Fog and disinfectant vapour must not escape between a tank's rim and its screwed lid into the electronics beside it. Rim and lid share an outline of 262 × 196 mm with 33 mm corners, and the rim's opening is 224 × 158 mm with 14 mm corners. Ten M5 screws pass through spacers, 8 mm across and 2 mm high, which fix the gap: from the centre they lie at x = −85, 0 and 85 on y = ±88.5, and at (±121.5, ±35). A fan raises the pressure inside by about 200 Pa. The lid comes off for descaling and the seal is used again; 150 a year.

The pressure is tiny, but rim and lid are not perfectly flat, and the screws are up to 85 mm apart. That calls for a soft seal and not a hard sheet. I cut a flat ring from 3 mm closed-cell EPDM sponge, which does not soak up liquid and withstands the usual water-based disinfectants.

The spacers stop the lid at 2 mm. The foam is squeezed by a third, however hard the screws are tightened, and it springs back in part when the lid comes off. After months under the lid some set remains, so check the ring at each descaling, and change it once it no longer stands clearly higher than the 2 mm spacers.

The ring fills the whole 19 mm width of the rim. Its ten holes are 8.4 mm, so the loose spacers drop into them and stay in place until the screws go through. Lay the ring flush with the rim's edge first. Each hole leaves 5.3 mm of foam on either side, so the seal is unbroken inside the screws.

The model, in FreeCAD:

```python
"""Lid gasket."""

import FreeCAD as App
import Part
from FreeCAD import Vector

LID = (262, 196)
LID_R = 33
RIM_W = 19
GASKET_T = 3
SPACER_D = 8
SIDES = (-1, 1)


def four(x, y, about=(0, 0)):
    return [(about[0] + s * x, about[1] + t * y) for s in SIDES for t in SIDES]


def rounded_plate(length, width, radius, height):
    plate = Part.makeBox(length, width, height, Vector(-length / 2, -width / 2, 0))
    corners = [e for e in plate.Edges if e.BoundBox.ZLength > height / 2]
    return plate.makeFillet(radius, corners)


STAY_SCREWS = [(x, (LID[1] - RIM_W) / 2) for x in (-85, 0, 85)]
LID_SCREWS = [(x, -y) for x, y in STAY_SCREWS] + four((LID[0] - RIM_W) / 2, 35)
MOUTH = (LID[0] - 2 * RIM_W, LID[1] - 2 * RIM_W, LID_R - RIM_W)
high = GASKET_T
hole = SPACER_D + 0.4

body = rounded_plate(*LID, LID_R, high)
body = body.cut(rounded_plate(*MOUTH, high))
holes = [Part.makeCylinder(hole / 2, high, Vector(x, y, 0)) for x, y in LID_SCREWS + STAY_SCREWS]
body = body.cut(holes)

result = body
Part.show(result)
```
